A closed breaker must not be moved in its cradle. A lever on its main shaft therefore pushes this upright rod down into a notch; a spring lifts it again.

Heights are from the underside of the lower guide:

- Lower guide: 0 to 10. Upper guide: 159.9 to 163.9. Both have 6.2 holes.
- A cap for lever and spring sits on the rod's top. It bears at 173.0, and has a bore 5 wide and 7 deep.
- The cradle's plate has its top at −3.5 and the notch's floor at −13.
- Stroke 9. At rest the rod must clear the plate, and the spring, 2 to 5 N, must not lift it further.

If the breaker is closed where there is no notch, the rod lands on the plate and must stop the shaft: 1.5 kN downward, from a lever that then bears on the cap 4.2 off the rod's axis. 20,000 a year.

Both guides suit 6 mm bright bar as it comes, so only the ends and a groove are turned. The bar is 42CrMo4, quenched and tempered, since the groove needs its strength; it turns more slowly than free-cutting steel. It is blackened and oiled, as zinc plating can make steel this strong brittle.

At rest the foot stands at −2.5, 1 mm over the plate. Pushed down by 9 it reaches −11.5, which is 8 mm into the notch and 1.5 off its floor. Its edges are chamfered 0.6 to find the way in.

The top is a spigot 6 long, pressed into the cap's bore. The shoulder under it carries the lever's push, not the press fit.

Just under the upper guide a groove, 5 in diameter, takes a DIN 6799 clip of size 5 that stops the spring's lift. It is the weakest section: 1500/19.6 = 76 MPa from the thrust alone. Between the guides, 150 apart, the rod would buckle only near 5.8 kN.

Stopping the shaft sets the groove and the steel. The lever bears 4.2 off the rod's axis, which would bend a groove of 4 with 1500 × 4.2/6.28 = 1000 MPa, and even this steel yields near 900; friction under the lever may take some of that off, but can't be relied on. The groove of 5 sees 6300/12.3 + 1500/19.6 = 590 MPa. Free-cutting steel, which yields near 440, would still give way there; 42CrMo4 holds 1.5 times over. The spigot is no thinner than the groove, so it holds too.

CAD program (FreeCAD, mm):

```python
"""Interlock rod. Closing pushes it down into a notch on the cradle: a closed breaker can't be racked. Where there is no notch,
it lands on the cradle's plate and stops the main shaft. Z is up, and the underside of the lower guide is at Z = 49."""

import FreeCAD as App
import Part
from FreeCAD import Vector
from math import cos, radians, sin

TIGHT = 0.03  # interference of pressed studs


def polar(centre, radius, angle):
    return centre[0] + radius * cos(radians(angle)), centre[1] + radius * sin(radians(angle))


BRACKET_T = 4
POLE_SHAFT = (92, 262)
LOBE = 32
POLE_SWING = 55
COIL_SPRING_L = 16
INTERLOCK_STROKE = 9
INTERLOCK_FOOT = 46.5
INTERLOCK_LEVER = 195
INTERLOCK_TOP = polar(POLE_SHAFT, LOBE, INTERLOCK_LEVER + POLE_SWING)[1] - 9 + INTERLOCK_STROKE
INTERLOCK_SEAT = INTERLOCK_TOP - 3 - COIL_SPRING_L
INTERLOCK_CAP = INTERLOCK_SEAT + INTERLOCK_STROKE + 0.1


def spin(*profile):
    """Revolves (radius, z) corners about Z."""
    points = [Vector(r, 0, z) for r, z in profile]
    face = Part.Face(Part.makePolygon(points + points[:1]))
    return face.revolve(Vector(0, 0, 0), Vector(0, 0, 1), 360)


def stepped(*steps, start=0, edge=0.3):
    """A turned piece along Z: (diameter, length) for each step, with both ends chamfered."""
    profile, z = [], start
    for diameter, length in steps:
        profile += [(diameter / 2, z), (diameter / 2, z + length)]
        z += length
    first, last = profile[0][0], profile[-1][0]
    return spin((0, start), (first - edge, start), (first, start + edge), *profile[1:-1], (last, z - edge), (last - edge, z), (0, z))


clip = INTERLOCK_SEAT - BRACKET_T - 0.75
# The lever bears 4.2 off the axis and bends the groove, which is therefore no thinner than 5, in quenched and tempered 42CrMo4
result = stepped((6, clip - INTERLOCK_FOOT), (5, 0.75), (6, INTERLOCK_CAP - clip - 0.75), (5 + TIGHT, 6), start=INTERLOCK_FOOT, edge=0.6)
Part.show(result)
```
